A servo opens and shuts a two-finger robot gripper. This arm sits on the servo, carries one finger, and drives the arm of the other finger. The servo's axis is the datum.

1. Servo horn: a bar with round ends, 16 x 6 mm, centred on the axis. The top 2 mm of it may reach into the arm. An M3 screw in its middle holds the arm down.
2. Finger: pivots on an M3 screw 35 mm from the axis, in a fork 6.1 mm wide. The arm also swings in a slot of 6.1 mm.
3. Partner: gear teeth of module 1.5, 16 to the full circle, axis 24 mm away. It mirrors this arm, and has a tooth gap on its own arm's centre line.
4. Swing: from 7.5° to 65° outward from straight ahead. The partner's axis lies square to straight ahead, on the inner side.
5. Servo torque: 0.9 N m at stall.
6. 30 a year.

The arm is a flat bar 5.5 mm thick, which leaves 0.3 mm on each side in the 6.1 mm slots. It is 7 mm wide, with 8.4 mm eyes round two 3.3 mm holes, 35 mm apart.

Equal motion needs the same wheel as the partner's: 16 teeth, 24 mm pitch diameter, phased with a tooth on the bar's line to meet the partner's gap. The swing of 57.5° uses only a part of it. Six whole teeth are kept, which leaves more than one and a half teeth beyond the contact at each end of the swing. The rest is cut down to the root circle.

When both fingers grip at stall, half the torque crosses the teeth: 0.45 / 0.012 = 38 N, about 15 MPa at their roots. If only the partner's finger is blocked, it is twice that, which PLA should bear only briefly.

The horn lies in a pocket of 16.2 x 6.2 mm, 2 mm deep, so the pocket's walls take the torque and the screw only clamps.

PLA is printed flat and solid, with the pocket up. The teeth then bend within the layers, and nothing needs support.

The part in FreeCAD (millimetres):

```python
"""Driven arm."""

import FreeCAD as App
import Part
from FreeCAD import Vector
import math

PUSH_FIT = 0.2
BACKLASH = 0.3
M3_HOLE = 3.4
MODULE = 1.5
GRIP_TEETH = 16
LINK_L = 35
LINK_W = 7
GRIP_SECTOR, GRIP_SECTOR_START = 6, 2.5  # each arm keeps so many whole teeth, from so many pitches off its bar
ARMS = (8, 13.5)
LINK_EYE = 8.4
HORN_L, HORN_W, HORN_TOP = 16, 6, 10


def polar(r, angle, z=0):
    return Vector(r * math.cos(math.radians(angle)), r * math.sin(math.radians(angle)), z)


SIDES = (-1, 1)  # the two flanks of a tooth


def line(a, b):
    return Part.LineSegment(a, b).toShape()


def arc(a, b, c):
    return Part.Arc(a, b, c).toShape()


def rod(d, z, x=0):
    return Part.makeCylinder(d / 2, z[1] - z[0], Vector(x, 0, z[0]))


def raised(outline, z):
    """Extrudes an outline, drawn on XY, between two heights."""
    face = Part.Face(outline)
    face.translate(Vector(0, 0, z[0]))
    return face.extrude(Vector(0, 0, z[1] - z[0]))


def flank(module, teeth, inner, outer, thicker):
    """Radius and half angle of a tooth at its foot, at the start, the middle and the end of its involute."""
    pitch, pressure = module * teeth / 2, math.radians(20)
    base = pitch * math.cos(pressure)

    def involute(a):
        return math.tan(a) - a

    def half(r):
        return math.degrees((module * math.pi / 2 + thicker) / (2 * pitch)
                            + involute(pressure) - involute(math.acos(min(base / r, 1))))

    start = max(inner, base)
    return [(r, half(r)) for r in (inner, start, (start + outer) / 2, outer)]


def gear_outline(module, teeth):
    """A 20 degree involute wheel with a tooth on X."""
    pitch = module * teeth / 2
    points = flank(module, teeth, pitch - 1.25 * module, pitch + module, -BACKLASH / 2)
    foot = points[0]
    edges, step = [], 360 / teeth
    for k in range(teeth):
        middle = k * step
        up, down = [[polar(r, middle + side * a) for r, a in points] for side in SIDES]
        edges += [
            line(up[0], up[1]),
            arc(up[1], up[2], up[3]),
            line(up[3], down[3]),
            arc(down[3], down[2], down[1]),
            line(down[1], down[0]),
            line(down[0], polar(foot[0], middle + step - foot[1])),
        ]
    return Part.Wire(edges)


def gripper_bar():
    w, r = LINK_W / 2, LINK_EYE / 2
    neck = LINK_L - math.sqrt(r**2 - w**2)  # where the bar runs into its eye
    a, b, c, d = Vector(0, -w, 0), Vector(neck, -w, 0), Vector(neck, w, 0), Vector(0, w, 0)
    bar = Part.Wire([line(a, b), arc(b, Vector(LINK_L + r, 0, 0), c), line(c, d), line(d, a)])
    return raised(bar, ARMS)


def toothed_arm():
    step = 360 / GRIP_TEETH
    bare = (GRIP_TEETH - GRIP_SECTOR) * step
    start = -GRIP_SECTOR_START * step
    wheel = raised(gear_outline(MODULE, GRIP_TEETH), ARMS)
    corners = [polar(25, -(start + bare * k / 3)) for k in range(4)]  # from gap to gap
    wheel = wheel.cut(raised(Part.makePolygon([Vector(), *corners, Vector()]), ARMS))
    hub = rod(2 * (MODULE * (GRIP_TEETH / 2 - 1.25) - 0.2), ARMS)
    arm = hub.multiFuse([wheel, gripper_bar()]).removeSplitter()
    for x in (0, LINK_L):
        arm = arm.cut(rod(M3_HOLE - 0.1, ARMS, x))
    return arm


def slot(length, width):
    x, r = (length - width) / 2, width / 2
    a, b, c, d = Vector(-x, -r, 0), Vector(x, -r, 0), Vector(x, r, 0), Vector(-x, r, 0)
    return Part.Wire([
        line(a, b),
        arc(b, Vector(x + r, 0, 0), c),
        line(c, d),
        arc(d, Vector(-x - r, 0, 0), a),
    ])


part = toothed_arm()
horn = slot(HORN_L + PUSH_FIT, HORN_W + PUSH_FIT)
part = part.cut(raised(horn, (ARMS[0], HORN_TOP)))

result = part.removeSplitter()
Part.show(result)
```
